- A robot forearm's cables run through a fast hollow shaft. This part keeps the two from touching.
- Datum: the rear face of the forearm's root; plus is toward the wrist.
- Support: a 21.1 mm reamed hole through the root, from +4 to +17 mm. There is no other.
- Shaft: 24 mm bore, from −64.5 to −233.5 mm, turning at up to 3,300 rpm. The forearm itself turns slowly.
- Both ends carry a pressed-on plastic bell mouth with a socket 8 mm deep and 20.8 mm wide, and a cable bore of 17.5 mm. Neither may touch the root or the shaft.
- The cables may pull sideways with 10 N at the far end.
- 150 a year.

The part is a long sleeve held at one end, so stock tube does the job: 6061, 21 mm outside with a 1.5 mm wall, sawn to length. Its 18 mm bore is wider than the bell mouths' 17.5 mm, so cables meet a 0.25 mm step of plastic at each end, and not the tube's cut edge. The inner edges are chamfered all the same.

Outside, 1.5 mm remains to the spinning shaft. A 10 N pull at the free end, 247 mm from the hole, bends the tube by P L³ / (3 E I) ≈ 0.16 mm, so stiffness is no problem.

Alignment is. The 0.1 mm play in a 13 mm long hole could tilt the tube by about 1.9 mm at the shaft's far end, where it would rub. It is therefore bonded with retaining compound and cured in a centring jig.

The length is 270 mm. That leaves 8 mm for each bell mouth, with 2 mm to spare at the root and 1.5 mm at the shaft.

CAD program (CadQuery, mm):

```python
"""J4 cable tube. z = 0 is its rear end, at -243 mm from the root's rear face; +z is toward the wrist."""

import cadquery as cq

STOCK = 3  # machining stock on castings
LEAD_IN = 0.5  # chamfer of seats and spigots
J4_SEAT_X = 222
J4_REDUCER_OUT_Z = 29
WRIST_RECESS = 4
GUARD_D = 21
GUARD_WALL = 1.5
GUARD_START = 4
BUSH_SOCKET = 8

ROOT_X = J4_SEAT_X + J4_REDUCER_OUT_Z - WRIST_RECESS
ROOT_WEB = 14
GUARD_L = ROOT_X + ROOT_WEB + STOCK + BUSH_SOCKET + 2 - GUARD_START

tube = (
    cq.Workplane("XY")
    .circle(GUARD_D / 2)
    .circle(GUARD_D / 2 - GUARD_WALL)
    .extrude(GUARD_L)
    .edges("%CIRCLE")
    .edges(cq.selectors.RadiusNthSelector(0))
    .chamfer(LEAD_IN)
)

result = tube
```
